The jaw of a pair of crimping pliers turns on this pin. It passes through 7 mm holes in two outer frame plates, each 2.8 mm thick with 5.9 mm between them, and in two 2.8 mm jaw plates that fill the gap. At full crimp the jaw pulls on it with 8.3 kN. Neither holes nor pin are ground after hardening. Lying on its grips, the tool rests 8.9 mm below the middle of the stack, and the pin may reach that plane but not pass it. It is fitted from below after the frame is riveted, and must come out again for repair. The yearly number is 50,000.

Each frame plate takes 4150 N, so shear in the 6.89 mm shank is 111 MPa. Between the middles of neighbouring plates the lever is 2.95 mm, and bending comes to 4150 × 2.95 / 32.1 = 381 MPa. I choose 42CrMo4 at 50 HRC, which carries this and resists wear in the holes. The 0.11 mm of play allows for unground surfaces.

The pin is cold-headed. Its head is 10.5 mm across and 3.15 mm thick, just down to the resting plane. A shallow ring is sunk into the head's face next to the shank, in place of a fillet, so that the head lies flat on the plate.

At the top a rolled groove, 6 mm in diameter, takes a standard retaining ring, which can be pulled off for repair. The shank leaves 0.3 mm of end play over the 11.5 mm stack, and its end is chamfered.

CAD program (CadQuery, mm):

```python
"""Main pin."""

import cadquery as cq

PLATE = 2.8  # cold-rolled strip, within 0.06
GAP = 5.9  # between the frame plates; leaves the two jaw plates 0.18 at their thickest
FACE = GAP / 2 + PLATE
PLAY, END_PLAY = 0.11, 0.3  # comes off every pin, as pins and holes run unground after hardening; is left along it
MAIN_PIN = 7
FLOOR = 8.9  # from the middle of the stack down to the plane on which the tool rests
MAIN_RING = (6, 12, 5.26)
RING_THICK = 0.7
GROOVE, PIN_END = RING_THICK + 0.05, 1.4
PIN_HEAD, PIN_RELIEF = 3.5, 0.3  # how much wider the head is than the hole; how deep the relief is


def turned(profile):
    """A round piece from its half section (radius, z), from one end of the axis to the other."""
    return cq.Workplane("XZ").polyline(profile).close().revolve(360, (0, 0, 0), (0, 1, 0))


def pin_head(hole, r):
    """The head under a shank of radius r, with a relief in its face in place of a fillet, so that it lies flat."""
    rim, floor = (hole + PIN_HEAD) / 2, -FACE - PIN_RELIEF
    return [(0, -FLOOR), (rim - 0.4, -FLOOR), (rim, 0.4 - FLOOR), (rim, -FACE),
            (hole / 2 + 0.9, -FACE), (hole / 2 + 0.6, floor), (hole / 2 + 0.25, floor), (r, -FACE)]


def pin_end(r, ring, seat):
    top = seat + GROOVE + PIN_END
    return [(r, seat), (ring[0] / 2, seat), (ring[0] / 2, seat + GROOVE), (r, seat + GROOVE), (r, top - 0.3), (r - 0.3, top), (0, top)]


RING_SEAT = FACE + END_PLAY
hole = MAIN_PIN
ring = MAIN_RING

r = (hole - PLAY) / 2

result = turned([*pin_head(hole, r), *pin_end(r, ring, RING_SEAT)])
```
